- Job: carry leads and air tubes across the open underside of a machine frame, from a cabinet on the left to a moving gantry's supply on the right.
- Datum: frame centre line, and the top of the two side tubes as height zero.
- The side tubes are steel, 80 mm square with 8 mm corner radii. Their inner faces stand at x = ±885.
- Lines drop in from above between x = −700 and −450. They leave upwards from x = 640 to 680; the leads pass over the right tube.
- Contents: 11 leads of 3 to 8 mm, four 4 mm tubes and two 6 mm tubes; about 2 kg in all.
- A fitter may lean on the middle with 100 N.
- Lint and dust; no liquid.
- 200 a year.

An open channel suits lines that enter and leave from above, since they can be laid in without threading.

Counting each line as a square, the bundle needs 603 mm². The channel is 70 wide and 28 high outside, in 2 mm sheet, so 66 x 26 = 1716 mm² is free inside. It fills to 35 %, which leaves room for crossings and later leads.

The walls also make it a beam. I is about 17,600 mm⁴. A 100 N push at mid-span bends it 100 × 1770³ / (48 × 210,000 × 17,600) = 3.1 mm, which is harmless here.

It is 1770 long, to fit between the side tubes, and is welded to them. Its 28 mm height can sit on their flat sides below the corner radius.

DC01 folds cleanly with a 2 mm inside radius. Two bends make the piece; it needs no holes. It is painted grey.

The model, in build123d:

```python
"""Trunk tray. x is from the frame's centre line; z = 0 is the tray's underside, which stands 36 below the top of the side tubes."""

import math
from build123d import *

CLEAR = {3: 3.4, 4: 4.5, 5: 5.5, 6: 6.6, 8: 9, 10: 11, 12: 13.5}
EDGE_BREAK = (0.2, 0.5)  # laser-cut edges are sanded to this before folding and coating; it is not drawn on this tray
TUBE = 80
LEG_X = 925
FRAME_IN = LEG_X - TUBE / 2
TRAY_T, TRAY_W, TRAY_H = 2, 70, 28
WAY = {"x": Vector(1, 0, 0), "y": Vector(0, 1, 0), "z": Vector(0, 0, 1)}
RIGHT = (1, 0, 0)
BACK = (0, 1, 0)
UP = (0, 0, 1)
ON_BASE = (Align.CENTER, Align.CENTER, Align.MIN)
CUT = Mode.SUBTRACT


def point(axis, level, uv):
    """The point at a level along an axis; uv are its other two coordinates, in the order x, y, z."""
    u, v = uv
    return {"x": (level, u, v), "y": (u, level, v), "z": (u, v, level)}[axis]


def pose(origin, z=UP, x=None):
    """A place whose z points the given way."""
    return Plane(origin, x_dir=x or (BACK if z[0] else RIGHT), z_dir=z).location


def on(way, level, points):
    """Places at the points of a face that looks the given way."""
    axis = "xyz"[[abs(c) for c in way].index(1)]
    return [pose(point(axis, level, uv), way) for uv in points]


def outline(points):
    """A polygon; a third number on a point is that corner's radius."""
    if sum(a[0] * b[1] - b[0] * a[1] for a, b in zip(points, points[1:] + points[:1])) < 0:
        points = points[::-1]
    with BuildSketch() as sketch:
        Polygon(*[p[:2] for p in points], align=None)
        for p in points:
            if len(p) > 2:
                fillet(sketch.vertices().sort_by_distance((*p[:2], 0))[0], p[2])
    return sketch.sketch


def folded(points, t):
    """Section of a folded sheet. The points trace one face, with the metal on their right; a third number is an inside radius other than t."""
    ways = [(Vector(*b[:2]) - Vector(*a[:2])).normalized() for a, b in zip(points, points[1:])]
    near, far = [], []
    for p, a, b in zip(points, ways[:1] + ways, ways + ways[-1:]):
        mitre = Vector(a.Y + b.Y, -a.X - b.X) * (t / (1 + a.dot(b)))
        r, turn = p[2] if len(p) > 2 else t, a.cross(b).Z
        radii = ((), ()) if abs(turn) < 1e-9 else ((r + t,), (r,)) if turn < 0 else ((r,), (r + t,))
        near.append((*p[:2], *radii[0]))
        far.append((p[0] + mitre.X, p[1] + mitre.Y, *radii[1]))
    return outline(near + far[::-1])


def prism(sketch, axis, a, b, mode=Mode.ADD):
    """A sketch extruded along an axis from level a to level b."""
    low = min(a, b)
    plane = {"x": Plane.YZ.offset(low), "y": Plane.XZ.offset(-low), "z": Plane.XY.offset(low)}[axis]
    extrude(plane * sketch, amount=abs(b - a), dir=WAY[axis], mode=mode)


def mouths(points, axis, a, b):
    return Locations(*on(tuple(WAY[axis] * math.copysign(1, b - a)), a, points))


def boss(d, points, axis, a, b, mode=Mode.ADD):
    with mouths(points, axis, a, b):
        Cylinder(d / 2, abs(b - a), align=ON_BASE, mode=mode)


def holes(d, points, axis, a, b):
    boss(d, points, axis, a, b, CUT)


def sand_edges(sheet, t):
    """Breaks the cut edges of a sheet on both faces, but for round holes, which screws and fittings cover."""
    cut = sheet.faces().filter_by(lambda face: 2 * face.area < 1.1 * t * sum(edge.length for edge in face.edges()))
    rims = {edge for face in cut for edge in face.edges() if not edge.is_closed}
    chamfer([edge for face in sheet.faces() if face not in cut for edge in face.edges() if edge in rims], EDGE_BREAK[0])


start = -FRAME_IN
end = FRAME_IN
screws = []
sanded = False

with BuildPart() as tray:
    prism(folded([(TRAY_W / 2, TRAY_H), (TRAY_W / 2, 0), (-TRAY_W / 2, 0), (-TRAY_W / 2, TRAY_H)], TRAY_T), "x", start, end)
    if screws:
        holes(CLEAR[4], screws, "z", TRAY_T, 0)
    if sanded:
        sand_edges(tray, TRAY_T)

result = tray.part
```
